One finger pull of 21 degrees anticlockwise must work two pawls of a bicycle shifter. Datum: pivot axis (x to the handlebar, y inboard), z up from the shells' joint; angles from +x, mm.

- Turns on a 12.35 hub, between z -4.7 and -3.2.
- Holding pawl: 3 mm stud, at rest 14.5 out at 128 degrees. Rock it outward 10.4 degrees about (15.2, 161 degrees), evenly through the pull.
- Catch pawl: 3 mm stud. Bring it to 14.5 out at 211 degrees within the first half, by 11.5 degrees about (15.2, 254 degrees), then keep it still. Bring it back on return.
- Rests against a tab at -15 degrees, 10.1 to 11.1 out, 6 wide. Stops on the shell's 1.1 radius at (11.8, -19.2).
- Return spring: 1.1 wire, hooked 8.8 out at 134 degrees.
- Carries a plastic finger pad whose sleeve spans x -8 to 1.6, z 4 to 9.4, centred on y -27.25.
- Finger load 40 N; weather outside the shell. 300,000 a year.

Two pawl motions, both stops and the finger's support can all be cut from one sheet. The arm is stamped from 1.5 mm 16MnCr5 and bent up once, then case hardened so the studs don't wear its cams. Paint protects the part outside the shells.

A convex edge lifts the holding stud evenly, which spreads the finger's work over the pull. The catch stud runs in a 3.1 mm slot. Its first part slants and drives the stud in by half pull; the rest is an arc about the pivot, so the stud stands still. A slot, unlike an edge, also pulls the stud back. About one sheet thickness of metal surrounds it.

A heel rests on the tab, and a notch beside the arm meets the shell's edge at full pull.

The upright is 11.2 mm wide, with an inside bend radius of 2.3 mm. It ends in a tongue with a 1.5 mm hole, which locks the pad.

The part in CadQuery (millimetres):

```python
"""Trigger arm."""

import math
import cadquery as cq

PLAY = 0.1
PORT_X = (10.7, 19.3)
PORT_Y = (-20.3, -13.6)
PORT_EDGE = 1.1
PLATE, SUPPORT_T = 1.5, 1
TRIGGER_Z = -4.7
HUB_D = 12.5
TAB_ANGLE, TAB_R, TAB_W = -15, 10.1, 6  # bent down from the support plate: it anchors both return springs, and both levers rest on it
PIN_R = 15.2
PIN_ANGLES = (161, 254)
SPRING_HOLE = 1.5
PULL = 21
STUD_R = 14.5
STUD_ANGLES = (128, 211)
STUD_D = 3
ROCK = 10.4
CATCH_ROCK = 11.5
ARM_X, UPRIGHT_Y, TONGUE_X, TONGUE_Z = (-7, 4.2), -26.5, 0.3, 7.4  # the trigger arm
BEND_R = 2.3  # the least that this steel bears


def polar(radius, angle, aside=0):
    c, s = math.cos(math.radians(angle)), math.sin(math.radians(angle))
    return cq.Vector(radius * c - aside * s, radius * s + aside * c)


def swung(point, pivot, angle):
    arm = point - pivot
    return pivot + polar(arm.x, angle, arm.y)


CENTRE = cq.Vector(0, 0)
PINS = [polar(PIN_R, a) for a in PIN_ANGLES]
STUDS = [polar(STUD_R, STUD_ANGLES[0]), swung(polar(STUD_R, STUD_ANGLES[1]), PINS[1], CATCH_ROCK)]  # at rest
TRIGGER_COIL = (1.1, 8.7, TAB_ANGLE, 860, 1.3)  # wire, radius, start, wrap, leg


def hook_hole(coil, d=SPRING_HOLE):
    """The middle of the hole on whose wall that hook presses."""
    wire, radius, start, wrap, leg = coil
    hook = polar(radius, start + wrap, math.copysign(leg, wrap))
    way = swung(hook.normalized(), CENTRE, math.copysign(90, wrap))
    return hook + way * ((d - wire) / 2)


def belt(*wheels):
    """The outline inside a belt that runs anticlockwise round wheels (centre, radius); a negative radius makes a hollow."""
    wheels = [(cq.Vector(c), r) for c, r in wheels]
    pairs = list(zip(wheels, wheels[1:] + wheels[:1]))
    normals = [
        math.degrees(math.atan2((b - a).y, (b - a).x) - math.acos(round((ra - rb) / (b - a).Length, 12)))
        for (a, ra), (b, rb) in pairs
    ]
    start = wheels[0][0] + polar(wheels[0][1], normals[-1])
    outline = cq.Workplane("XY", origin=(0, 0, TRIGGER_Z)).moveTo(start.x, start.y)
    for k, ((a, ra), (b, rb)) in enumerate(pairs):
        turn = (normals[k] - normals[k - 1]) % 360 - 360 * (ra < 0)
        leaves, lands = a + polar(ra, normals[k]), b + polar(rb, normals[k])
        outline = outline.threePointArc(a + polar(ra, normals[k] - turn / 2), leaves)
        if (lands - leaves).Length > 1e-6:
            outline = outline.lineTo(lands.x, lands.y)
    return outline.close()


def wheel_on(wheel, toward, radius):
    """A wheel that touches another one, on the side toward a point: from within, or from without if it is a hollow."""
    return wheel[0] + (toward - wheel[0]).normalized() * (wheel[1] - radius), radius


def by_tab(along, aside):
    return polar(along, TAB_ANGLE, aside)


BEND_Y = UPRIGHT_Y + BEND_R
BEND_Z = TRIGGER_Z + PLATE + BEND_R


def lifting_cam():
    """Wheels of the cam that lifts the holding pawl's stud evenly through the whole pull."""
    path = [swung(swung(STUDS[0], PINS[0], share * ROCK), CENTRE, -share * PULL) for share in (1.1, 1, 0.5, 0, -0.1)]
    arc = cq.Edge.makeThreePointArc(*path[1:4])
    cam = (arc.arcCenter(), arc.radius() - STUD_D / 2)
    return [wheel_on(cam, path[0], 1), cam, wheel_on(cam, path[-1], -2.5)]


SLOT_END = polar(STUD_R, STUD_ANGLES[1] - PULL - 1)


def catch_slot():
    """Drives the catch pawl's stud in during the first half of the pull, before the holding pawl lets go, and out again.
    Beyond its knee it is an arc about the post, so that the finger never winds the cable."""
    half, bend = (STUD_D + PLAY) / 2, 2.3
    knee = polar(STUD_R + bend, STUD_ANGLES[1] - PULL / 2)
    return belt((SLOT_END, half), (CENTRE, STUD_R + half), (knee, half - bend), (STUDS[1], half), (knee, bend + half), (CENTRE, half - STUD_R))


def trigger_plate():
    """The flat part of the trigger arm, up to its bend. A heel rests on the tab; a notch in the arm meets the port's edge."""
    disc, rail = TAB_R - 0.9, STUD_D / 2 + PLATE + PLAY
    port_edge = polar(PORT_X[0] + PORT_EDGE, -PULL, PORT_Y[0] + PORT_EDGE)
    spring_hole = hook_hole(TRIGGER_COIL)
    outline = belt(
        (CENTRE, disc), (by_tab(disc + 0.2, TAB_W / 2 - 0.5), -0.5), (by_tab(TAB_R + SUPPORT_T, TAB_W / 2 + 0.8), 0.8), (CENTRE, disc),
        (polar(disc + 2.05, 85), -2), *lifting_cam(), (SLOT_END, rail), (STUDS[1], rail), ((ARM_X[0] - 3, -17), -3),
        ((ARM_X[0] + 1, -30), 1), ((ARM_X[1] - 1, -30), 1), ((ARM_X[1] - 1, BEND_Y + 0.05), 1), (port_edge, 0.05 - PORT_EDGE),
        ((ARM_X[1] + 3, -10), -3),
    )
    return (
        outline.extrude(PLATE)
        .cut(catch_slot().extrude(PLATE))
        .moveTo(0, BEND_Y - 10).rect(20, 20).cutBlind(PLATE)
        .moveTo(0, 0).circle(HUB_D / 2).cutBlind(PLATE)
        .moveTo(spring_hole.x, spring_hole.y).circle(SPRING_HOLE / 2).cutBlind(PLATE)
    )


def bend():
    left, right = ARM_X
    return (
        cq.Workplane("XZ", origin=(0, BEND_Y, BEND_Z))
        .moveTo((left + right) / 2, -BEND_R - PLATE / 2)
        .rect(right - left, PLATE)
        .revolve(90, (0, 0), (-1, 0))
    )


def upright():
    """The trigger arm above its bend (x, z), with the tongue and hole that key the pad."""
    left, right = ARM_X
    return (
        cq.Workplane("XZ", origin=(0, UPRIGHT_Y, 0))
        .polyline([(left, BEND_Z), (right, BEND_Z), (right, 1.8), (TONGUE_X, 4), (TONGUE_X, TONGUE_Z), (left, TONGUE_Z)])
        .close()
        .extrude(PLATE)
        .edges("|Y and (not <Z)")
        .fillet(0.8)
        .moveTo((left + TONGUE_X) / 2, TONGUE_Z - 2.3)
        .circle(SPRING_HOLE / 2)
        .cutBlind(PLATE)
    )


result = trigger_plate().union(bend()).union(upright())
```
